A stepped planet in a robot's joint drive is built from a long pinion and a larger wheel; this is the wheel, and 72 are needed a year. It sits on the pinion's 19 teeth, module 1, which are turned down there to 19.2 mm across, and stops against a shoulder. That stop is the datum. The two are bonded together in a fixture that times them. A carrier plate lies 11 mm behind the stop. On the plate, behind the pinion's end alone, lies a washer 14 mm across and 0.2 mm thick. The wheel meshes with a sun of 26 teeth, 26 mm away, and with a fixed ring of 78 teeth, both of module 1 and 20°. Four planets share the load, so their two steps must all be timed alike. The assembled set enters through an 81 mm opening. The ring pushes each wheel with 1950 N at the peak, and the wheel passes 21.4 N m to its pinion.

Half the difference between ring and sun gives 26 teeth. They are shifted 0.4 modules outward, and their tips are cut to 28.4 mm across. On its orbit the set then sweeps 80.4 mm and passes the opening with 0.3 mm a side.

The wheel is 10.75 mm long and ends flush with the pinion. That leaves 0.05 mm between pinion and washer, and 0.25 mm between wheel and plate. It is 16MnCr5, hobbed and case-hardened.

The bore is broached as a spline that fits the pinion's own teeth, so no key weakens the rim. Nineteen flanks, 0.55 mm high and about 10 mm long, carry the torque at 22 MPa. A 1.6 mm chamfer clears the corner of the pinion's shoulder.

For timing, the wheels are hobbed on a splined arbor that keeps step with the hob from wheel to wheel, which sets every tooth in the same place to the spline. The spline's 0.02 mm of play comes to 0.03 mm at the wheel's teeth, so the fixture holds wheel and pinion in time while the bond sets. A 1 mm dimple marks the tooth that lines up with a pinion tooth, so the assembler can set all four alike.

The model, in build123d:

```python
"""Planet wheel."""

import math
from functools import cache
from build123d import *

MODULE = 1
SUN, WHEEL, PINION, FIXED_RING, OUTPUT_RING = 26, 26, 19, 78, 71
SHIFT = 0.4  # of the profiles, in modules: outward on planets and rings, inward on the sun
BACKLASH, SPLINE_PLAY = 0.04, 0.02  # off each tooth; between a spline's flanks
STEP_Z = -14
GEAR_BACK = -24.75
ANKLE_MODULE = 0.6
ANKLE_SUN, ANKLE_PLANET, ANKLE_RING = 18, 54, 126
PLANET_TEETH = dict(module=MODULE, shift=SHIFT, tip=0.8, root=1.25, fillet=0.35)
RING_TEETH = dict(module=MODULE, shift=SHIFT, tip=0.9, root=1.1, fillet=0.3)
ANKLE_TEETH = dict(module=ANKLE_MODULE, shift=0, tip=1, root=1.25, fillet=0)
GEARS = {"sun": dict(teeth=SUN, module=MODULE, shift=-SHIFT, tip=1, root=1.25, fillet=0.85),
         "wheel": dict(PLANET_TEETH, teeth=WHEEL),
         "pinion": dict(PLANET_TEETH, teeth=PINION),
         "pinion stub": dict(PLANET_TEETH, teeth=PINION, tip=-0.3),  # turned down, as the wheel's spline
         "fixed ring": dict(RING_TEETH, teeth=FIXED_RING),
         "output ring": dict(RING_TEETH, teeth=OUTPUT_RING),
         "ankle sun": dict(ANKLE_TEETH, teeth=ANKLE_SUN),
         "ankle planet": dict(ANKLE_TEETH, teeth=ANKLE_PLANET),
         "ankle ring": dict(ANKLE_TEETH, teeth=ANKLE_RING)}
CUT = Mode.SUBTRACT


def polar(r, angle):
    return r * math.cos(math.radians(angle)), r * math.sin(math.radians(angle))


def evenly(count, first=0):
    return [first + 360 * k / count for k in range(count)]


def broken(points):
    """The corners of a half section; a third number chamfers that corner."""
    out = []
    for before, p, after in zip([points[-1], *points], points, [*points[1:], points[0]]):
        if len(p) == 2:
            out.append(p)
        else:
            out += [tuple(p[i] + (q[i] - p[i]) * p[2] / math.dist(p[:2], q[:2]) for i in (0, 1)) for q in (before, after)]
    return out


def half_section(points):
    """The sketch of a turned piece, from its corners (radius, z)."""
    return Face(Wire.make_polygon([(r, 0, z) for r, z in broken(points)]))


def sink(at, points):
    """Cuts a round hollow, given by its side from the mouth down, at each place."""
    tool = Solid.revolve(half_section([(0, points[0][1]), *points, (0, points[-1][1])]), 360, Axis.Z)
    with Locations(*at):
        add(tool, mode=CUT)


def drilled(at, d, depth):
    sink(at, [(d / 2, 0), (d / 2, -depth)])


def tip_r(name, kind="gear"):
    g = GEARS[name]
    return g["module"] * (g["teeth"] / 2 + g["shift"] + (-g["tip"] if kind == "ring" else g["tip"]))


def flanks(name, kind="gear"):
    """For each gap of a gear or ring, or tooth of a spline that fits that gear, 20 degree involute: points down one flank, over the root and up the other flank."""
    g, pressure, way = GEARS[name], math.radians(20), -1 if kind == "ring" else 1
    teeth, module = g["teeth"], g["module"]
    r = module * teeth / 2
    base = r * math.cos(pressure)
    root, tip = r + module * (g["shift"] - way * g["root"]), tip_r(name, kind)
    foot = root + way * module * g["fillet"]
    involute = lambda a: math.tan(a) - a
    width = module * (math.pi / 2 + 2 * g["shift"] * math.tan(pressure)) + {"gear": -BACKLASH, "ring": BACKLASH, "spline": SPLINE_PLAY - BACKLASH}[kind]
    side = [(q, math.degrees(width / (2 * r) + involute(pressure) - involute(math.acos(min(base / q, 1))))) for q in (tip, (tip + foot) / 2 if g["fillet"] else r, foot)]
    if teeth < 20 and not g["fillet"]:  # the hob leaves a fillet at the root
        side[2] = foot, side[2][1] + 1
    if kind == "spline":  # it bears on the flanks only
        side[0], side[2] = ((tip + 0.03) / math.cos(math.radians(side[0][1])), side[0][1]), (foot + 0.05, side[2][1])
    middle = 0 if kind == "ring" else 180 / teeth
    side = [(q, way * (middle - t)) for q, t in side]
    bottom = [(root, 0)] if g["fillet"] and kind != "spline" else []
    return [[polar(q, a - t) for q, t in side + bottom] + [polar(q, a + t) for q, t in side[::-1]] for a in evenly(teeth, middle)]


def gear(name, z, kind="gear"):
    """The sketch of a gear with a tooth on +x, or of a ring's or spline's opening with a gap there."""
    gaps, edges = [[(x, y, z) for x, y in gap] for gap in flanks(name, kind)], []
    for gap, after in zip(gaps, gaps[1:] + gaps[:1]):
        if len(gaps) > 100:
            runs = [gap[0:3:2], gap[-3::2]]  # the flanks of so large a ring are flat to 0.02
        else:
            runs = [gap[:3], gap[-3:]]
        runs += [gap[2:-2], [gap[-1], after[0]]]
        edges += [Edge.make_three_point_arc(*run) if len(run) == 3 else Edge.make_line(*run) for run in runs]
    return Face(Wire(edges))


WHEEL_BORE, WHEEL_LEAD = 17, 1.6  # as turned, before the spline is broached; the chamfer clears the corner of the pinion's shoulder
TIMING_MARK = 11.4


@cache
def make_planet_wheel():
    """The stop is the face at z = -14, and the wheel runs back from there to z = -24.75. A dimple marks a tooth that is in line with one of the pinion's. As the carrier goes in, one dimple points straight outward and the other three point the same way as it."""
    with BuildPart() as wheel:
        extrude(gear("wheel", GEAR_BACK), STEP_Z - GEAR_BACK, dir=(0, 0, 1))
        extrude(gear("pinion stub", GEAR_BACK, "spline"), STEP_Z - GEAR_BACK, dir=(0, 0, 1), mode=CUT)
        sink([Pos(0, 0, STEP_Z)], [(WHEEL_BORE / 2 + WHEEL_LEAD, 0), (WHEEL_BORE / 2, -WHEEL_LEAD)])
        drilled([Pos(TIMING_MARK, 0, STEP_Z)], 1, 0.4)
    return wheel.part


result = make_planet_wheel()
```
